One circuit board of a robot's hand travels beside the arm and needs a cover that also carries it. The cover is held at its front end by a block, 37.4 mm wide, 12.6 mm thick and 16 mm long, centred 47 mm from the arm's axis, with M3 threads in both sides at 4 and 12 mm from the front. The board measures 58 × 34 mm, is centred 66 mm behind the front, and stands about 9 mm high with its plugs. The arm slides past within 37 mm of its axis. Cables up to 5.5 mm thick enter on one side, near the board's front and behind its rear end, and may tug with 20 N; the screen of one is earthed to the cover. It is for dry halls, five a year.

A channel folded from 1.21 mm 5052 sheet covers the board on three sides and opens toward the arm, so the board is reached by taking off one piece. Laser cutting and two bends suit five a year.

The channel is 40 mm wide, which leaves 0.1 mm on each side of the block, and 110 mm long, which leaves 15 mm behind the board. A 5.5 mm cable bent to a radius of three times its thickness takes about 20 mm to turn, so it bows some 5 mm out of the open rear end. Its outer face lies 56 mm from the arm's axis. Walls 17 mm high end at 39 mm, 2 mm clear of the sliding arm.

Two notches in one wall let the cables in, 18 and 16 mm wide. They stop 7 mm from the channel's outer face, so the wall stays continuous there. With the notches alone, a 20 N tug would reach the board's plugs, and a small stuck-on tie mount can't be trusted with it. So the wall between the notches has two slots for a cable tie 3.6 mm wide, each 4 mm long and 2 mm high, 52 mm behind the front and centred 6 and 14 mm from the outer face. The tie holds the cables of both notches against the outside of the wall; one that comes to the front notch from ahead runs back past the tie and turns, so that it passes under it too. The board leaves 1.8 mm beside the wall, which is enough for the tie's strap, about 1.2 mm thick, but not for threading it, so the tie goes in before the board. Four M3 screws hold the front end. The board sits on press-in standoffs, and a third 4.2 mm hole takes a nut that earths the cable's screen.

CAD program (FreeCAD, mm):

```python
"""Hand housing. x runs forward from its rear end, and z from its outer face toward the arm."""

import FreeCAD as App
import Part
from FreeCAD import Vector

SHEET = 1.21
BEND_R = 1.5
CLEAR = {2.5: 2.9, 3: 3.4, 4: 4.5, 5: 5.5, 6: 6.6}
AXIS_HOLES = [(12.5, 13), (-12.5, -13)]
CLINCH_D = 4.2
HOUSING = (110, 40, 17)
HOUSING_MID = 9
HOUSING_NOTCHES = ((-4, 16), (72, 90))
TIE_SLOT, TIE_SLOTS = (4, 2), [(58, 6), (58, 14)]
X = Vector(1, 0, 0)
Y = Vector(0, 1, 0)
Z = Vector(0, 0, 1)

HOUSING_BOARD = App.Placement(Vector(44, 0, 0), App.Rotation(Z, 180))
HOUSING_HOLES, SCREEN_HOLE = (4, 12), [(38, 13)]


def block(x, y, z):
    """A box between the given limits."""
    return Part.makeBox(x[1] - x[0], y[1] - y[0], z[1] - z[0], Vector(x[0], y[0], z[0]))


def both(size):
    return -size / 2, size / 2


def round_bottom(box, way, radius):
    """Rounds the two lower edges of a box that run along the given way."""
    bottom = box.BoundBox.ZMin
    edges = [e for e in box.Edges
             if abs(e.CenterOfMass.z - bottom) < 1e-4
             and abs((e.Vertexes[1].Point - e.Vertexes[0].Point).dot(way)) > 1e-4]
    return box.makeFillet(radius, edges)


length, width, height = HOUSING

# a sheet with a wall bent up along each side
outside = round_bottom(block((0, length), both(width), (0, height)), X, BEND_R + SHEET)
inside = round_bottom(block((0, length), both(width - 2 * SHEET), (SHEET, height + 1)), X, BEND_R)
piece = outside.cut(inside)

tools = []
# the cables' ways in and out
for start, end in HOUSING_NOTCHES:
    tools.append(round_bottom(block((start, end), (-width, 0), (7, height + 1)), Y, 3))
# a tie through both takes the cables' pull off the plugs
for x, z in TIE_SLOTS:
    tools.append(Part.makeBox(TIE_SLOT[0], width, TIE_SLOT[1],
                              Vector(x - TIE_SLOT[0] / 2, -width, z - TIE_SLOT[1] / 2)))

# screw holes through both walls
for x in HOUSING_HOLES:
    tools.append(Part.makeCylinder(CLEAR[3] / 2, width + 2,
                                   Vector(length - x, -width / 2 - 1, HOUSING_MID), Y))

# clinch holes through the sheet
clinches = [HOUSING_BOARD.multVec(Vector(x, y, 0)) for x, y in AXIS_HOLES]
clinches += [Vector(x, y, 0) for x, y in SCREEN_HOLE]
for point in clinches:
    tools.append(Part.makeCylinder(CLINCH_D / 2, SHEET + 2, point - Z, Z))

for tool in tools:
    piece = piece.cut(tool)

result = piece
Part.show(result)
```
